At the front of a street sweeper a crosswise member carries two swinging arms, each with a disc brush. It is welded to the ends of two lengthwise beams.

From its middle:
- The beams, 40 mm square, meet its rear face at ±148 mm.
- The arm pivots are upright, at ±400 mm. An 8 mm plate above and one below hold each pin and are welded to this part. The arm's hub between them is 49 mm high and needs 1 mm of play. Its tail sweeps a 30 mm radius.
- A rubber stop for each arm, 40 mm across with an M8 stud, sits on the front face at ±340 mm, at mid-height. Its nut must stay within reach. It presses with 500 N at rest.
- Each arm with its brush weighs 12 kg, centred at ±690 mm. Allow threefold shocks.
- Rain and grit; 200 a year.

The pivot plates need exactly 50 mm between them. If the bar is 50 mm high, they lie flat on its top and bottom, and the fork sets itself without spacers. So I take rectangular tube, 50 high, 40 deep, with a 4 mm wall.

In a threefold shock an arm weighs 353 N. At the beam's outer side, 522 mm inboard of the load, that bends the bar with 184 N m. With the tube's 4 mm corners the section modulus is 8,440 mm³, so the stress is 22 MPa.

It is 724 mm long, ending 38 mm short of each pivot. The arm's tail needs 30 of that.

The stops' studs pass 9 mm holes in the front wall only. They lie 22 mm from the open ends, so the nut goes in from there, and the 40 mm rubber base sits fully on the 50 mm face. The nuts go in before the arms: an arm's tail leaves only 8 mm before the opening, too little for a spanner. So, as drawn, the nuts don't stay within reach. Each stud needs a 22 mm hole opposite it in the rear wall, for a deep socket; at mid-height this takes under 2% off the section modulus. Until then, a stop can be changed only with its arm out: slacken the spring that presses the arm on it until it hangs loose, then draw the pivot pin and take the arm out. Swinging the arm off the stop won't do, for that stretches the spring further.

S235 tube welds readily to beams and plates. It is sawn, drilled and coated with the whole boom.

CAD program (build123d, mm):

```python
"""Boom bar."""

from build123d import *

SIDES = (-1, 1)  # left, right
TOP = (Align.CENTER, Align.CENTER, Align.MAX)
CLEAR = {3: 3.4, 4: 4.5, 5: 5.5, 6: 6.6, 8: 9, 10: 11}
TUBE = 40
TUBE_WALL = 4
CROSS_HALF = 362
FORK_GAP = 50
BUFFER_Y = 340


def pose(origin, z=(0, 0, 1), x=None):
    return Plane(origin, x_dir=x, z_dir=z).location


def drill(places, d, depth, above=1):
    """Holes in the part in hand, down each place's z."""
    with Locations(*[place * Pos(0, 0, above) for place in places]):
        Cylinder(d / 2, depth + above, align=TOP, mode=Mode.SUBTRACT)


def bar(start, end, w=TUBE, h=TUBE, wall=TUBE_WALL):
    """Rectangular tube along x, into the part in hand."""
    with BuildSketch(Plane.YZ.offset(start), mode=Mode.PRIVATE) as section:
        RectangleRounded(w, h, wall)
        Rectangle(w - 2 * wall, h - 2 * wall, mode=Mode.SUBTRACT)
    extrude(section.sketch, end - start, dir=(1, 0, 0))


with BuildPart() as tube:
    bar(-CROSS_HALF, CROSS_HALF, TUBE, FORK_GAP)
    drill([pose((s * BUFFER_Y, TUBE / 2, 0), (0, 1, 0)) for s in SIDES], CLEAR[8], TUBE_WALL + 1)  # for the rubber stops

result = tube.part
```
